The walking toy pushes itself along on one small wheel under each foot; 200,000 are needed a year. Please design what grips the floor.

The wheel's axle is 7 mm above the floor. Its rim is 11 mm across and reaches from 4.2 mm on one side of the wheel's middle to 2 mm on the other. A bead, 1 mm wide and 0.5 high, runs round it 1 mm off the middle, toward the longer side. The sole's cheeks stand 4.6 mm each side of the middle, and a pawl runs from 2.5 mm outward on the shorter side. Neither may be touched.

Smooth floors and table tops. In use the wheel pushes with up to 5 N; a child leaning on the toy puts 28 N on it. The line has no time for glue.

Grip on smooth floors calls for soft rubber, so this is a ring of natural rubber, pressed and then stripped off its core.

The axle's height sets the outside at 14 mm as moulded; stretched on the rim, the ring stands about 0.2 mm higher, which has to be checked on the floor. The bore is 10.4 mm, so the ring is stretched by 6% over the 11 mm rim and holds without glue. The rubber is 1.8 mm thick, and 1.3 mm over the bead.

A tight ring alone could still creep sideways into cheek or pawl. A groove 1 mm wide and 0.5 deep in the bore therefore takes the rim's bead. The ring is 5.6 mm wide and centred on the bead, which leaves 0.8 mm to the cheek and 0.7 mm to the pawl. The outer edges are rounded by 0.5 mm. The mould parts at the side of the groove.

The part in CadQuery (millimetres):

```python
"""Tread. It is stretched over the rim, and its groove takes the bead."""

import cadquery as cq

TREAD = 14
RIM = 11
TREAD_AT, TREAD_WIDTH, BEAD_WIDTH, BEAD_HEIGHT = -1, 5.6, 1, 0.5  # a bead round the rim keeps the tread off cheek and pawl

inside = RIM / 2 - 0.3
middle = cq.Workplane("XY", origin=(0, 0, TREAD_AT))

result = (
    middle.cylinder(TREAD_WIDTH, TREAD / 2)
    .edges("%CIRCLE")
    .fillet(0.5)
    .cut(middle.cylinder(TREAD_WIDTH, inside))
    .cut(middle.cylinder(BEAD_WIDTH, inside + BEAD_HEIGHT))
)
```
